- Carries a quadcopter's pilot camera and tilts it through 90 degrees.
- Datum: the tilt axis, at the camera's middle.
- Camera: body 14 x 14 x 8 mm; its 9 mm lens reaches 10 mm from the axis; an M2 thread in each side, on the axis; the lead leaves at the back.
- A pivot piece at each end, 8.5 mm from the middle: a 3.97 mm spigot, 1.2 mm long, with an M2 screw through it into the camera.
- The pivot at the +y end is a gear with a 2.8 mm hole, 5.7 mm from the axis. It drives with up to 0.11 N m.
- At the other end a fixed groove, 3.2 mm wide on the same 5.7 mm radius, limits the travel; its floor is 3.1 mm from the drum's end.
- With the lens at +z, the gear's hole and the groove's start are at +x. The lens swings from there to -x, and the groove ends at +z.
- The opening round the drum has a radius of 11.9 mm.
- Outdoors, dry.
- Yearly need: 150.

The camera's own side threads lie on the tilt axis, so the two pivot screws can hold camera, drum and pivots together. The drum is a 23 mm cylinder, 17 mm long, which leaves 0.4 mm in its opening. The camera enters from the back into a pocket with 0.1 to 0.2 mm of play a side, and a slot lets the lead out. A flat in front of the lens leaves it 0.5 mm behind the surface.

Each end has a dog, 2.5 mm long, at 5.7 mm from the axis. One, 2.4 mm thick, enters the gear and the other, 2.7 mm thick, runs in the groove. At 0.11 N m a dog carries 0.11/0.0057 = 19 N. Even at its tip that bends the thinner one's root with 19 x 2.5/1.36 mm³ = 35 MPa. PA12 bears about 45 MPa, so it will do.

It is printed from powder with the dogs in one piece. The two 4 mm seats are then reamed in line, since a printed hole would not centre the pivots. A printed dog can also be 0.2 mm too thick or out of place, and the gear's hole would leave a 2.7 mm dog only 0.1 mm. So the gear's dog is 2.4 mm thick, and enters as printed with either error; the groove leaves the other one 0.5 mm.

The thinner dog has 0.4 mm of play in the gear, or 4 degrees. So the gear is turned against the dog before its screw is tightened, and the screw then clamps it to the drum's end. With 50 N in the screw, friction holds about 50 x 0.2 x 0.004 = 0.04 N m, far more than the light camera needs. The full 0.11 N m, against a stop, can still slip the gear by those 4 degrees; then the dog holds it.

The part in CadQuery (millimetres):

```python
"""Camera drum."""

import cadquery as cq

BOTH = (1, -1)
GAP = 0.2
DRUM_R, DRUM_HALF, DRUM_FLAT = 11.5, 8.5, 10.5
CAMERA_W, CAMERA_T, LENS_D = 14, 8, 9
GEAR_W = 2.8
PILOT_BORE = 4
DOG_D, GEAR_DOG_D = 2.7, 2.4  # the gear's dog enters its 2.8 mm hole as printed
DOG_R = 5.7


def flat(distance, angle):
    """The stock beyond a flat at the given distance from the drum's axis."""
    return (
        cq.Workplane("XY")
        .box(3, 2 * DRUM_HALF, 20, centered=(False, True, True))
        .translate((distance, 0, 0))
        .rotate((0, 0, 0), (0, 1, 0), -angle)
    )


def make_camera_drum():
    drum = cq.Workplane("XZ").circle(DRUM_R).extrude(DRUM_HALF, both=True)
    drum = drum.cut(flat(DRUM_FLAT, 90)).cut(flat(DRUM_FLAT + 0.6, 130))

    camera = cq.Workplane("XY", origin=(0, 0, -DRUM_R)).box(
        CAMERA_W + 2 * GAP, CAMERA_W + GAP, DRUM_R + CAMERA_T / 2, centered=(True, True, False)
    )
    # way of the camera's lead
    lead = cq.Workplane("XY", origin=(-DRUM_R, -5.5, -DRUM_R)).box(
        DRUM_R, 3, DRUM_R - 1.2, centered=False
    )
    lens = cq.Workplane("XY").circle((LENS_D + 0.6) / 2).extrude(DRUM_R)
    pilot = cq.Workplane("XZ").circle(PILOT_BORE / 2).extrude(DRUM_HALF, both=True)
    drum = drum.cut(camera).cut(lead).cut(lens).cut(pilot)

    for side, d in zip(BOTH, (GEAR_DOG_D, DOG_D)):  # one dog takes the gear, the other runs between stops
        dog = (
            cq.Workplane("XZ", origin=(DOG_R, side * DRUM_HALF, 0))
            .circle(d / 2)
            .extrude(-side * (GEAR_W - 0.3))
        )
        drum = drum.union(dog)
    return drum


result = make_camera_drum()
```
